Two spray guns hang on a horizontal bar that turns to tilt them. Design the bar.

Measure from the middle of the column that carries it. Four bearings of 20 mm bore support it, at 24.5 and 231.5 mm on each side. Two set collars of 20 mm bore, against the outer sides of the inner bearings, hold it endwise. Gun clamps of 20 mm bore sit at 520 mm left and 560 mm right and must be adjustable along the bar. A belt pulley of 20 mm bore turns it; its two dog-point screws, 3.5 mm in diameter, are 52 mm left of the middle, square to each other, and reach 2.5 mm deep.

Each clamp carries 2 kg. Pulley torque peaks at 20 N m. The carriage's travel limits the bar to 650 mm on either side. Paint mist and daily wiping. 60 bars a year.

Bearings, collars, clamps and pulley all slide on from the ends, so the bar keeps one diameter over its full 1,250 mm. It is cut from 304 tube of 13/16 x 5/32 inch and ground centreless to 19.98 mm, a sliding fit. Both ends are chamfered.

The 12.7 mm bore saves about 40% of a solid bar's mass. The farther gun overhangs its bearing by 328 mm. With 2 kg there, the sag is about 0.3 mm if the outer bearings stand firm, and 0.9 mm if they give way.

Friction alone might let the pulley slip, so the dog points enter two 3.6 mm holes, each through one wall. At 20 N m each point carries 1,140 N, 8.75 mm from the axis, on 3.5 x 2.5 mm. That is 131 MPa, below the 205 MPa at which 304 yields. The holes lie 38 mm left of the bar's own middle and are drilled in a jig.

The part in build123d (millimetres):

```python
"""Crossbar, along z, which points right; z = 0 is the bar's own middle, 14 left of the column's."""

from build123d import *

RIGHT = (1, 0, 0)  # this and the next three are named for the part stood on end; on the machine its z points right
BACK = (0, 1, 0)
UP = (0, 0, 1)
DOWN = (0, 0, -1)
LEAD_IN = 0.5  # chamfer of seats, spigots and shaft ends
SLIP = 0.04  # half of it comes off the bar, so that it slides into its bores
BAR_D = 20
BAR_L = 1250
BAR_X = -14
BAR_BORE = 12.7
DOG_D = 3.5
TILT_BELT_X = -69
TILT_SCREW = 17


def facing(point, way, x_dir=None):
    """The place at a point whose z looks that way."""
    return Plane(origin=point, x_dir=x_dir, z_dir=way).location


def boss(d, length, points, way=UP, mode=Mode.ADD):
    with Locations(*[facing(p, way) for p in points]):
        Cylinder(d / 2, length, align=(Align.CENTER, Align.CENTER, Align.MIN), mode=mode)


def drill(d, depth, points, way=DOWN):
    boss(d, depth, points, way, Mode.SUBTRACT)


def turned(outline, chamfered=()):
    """Revolves an outline of (diameter, z) about z; the corners listed get a lead-in."""
    points = [Vector(d / 2, z) for d, z in outline]
    corners = []
    for k, p in enumerate(points):
        corners += [p + (q - p).normalized() * LEAD_IN for q in (points[k - 1], points[(k + 1) % len(points)])] if k in chamfered else [p]
    with BuildSketch(Plane.XZ) as half:
        Polygon(*corners, align=None)
    revolve(half.sketch, Axis.Z)


def chamfered_tube(bore, d, length):
    turned([(bore, -length / 2), (d, -length / 2), (d, length / 2), (bore, length / 2)], (1, 2))


with BuildPart() as bar:
    chamfered_tube(BAR_BORE, BAR_D - SLIP / 2, BAR_L)  # f6
    for way in (RIGHT, BACK):
        drill(DOG_D + 0.1, BAR_D, [(0, 0, TILT_BELT_X + TILT_SCREW - BAR_X)], way)

result = bar.part
```
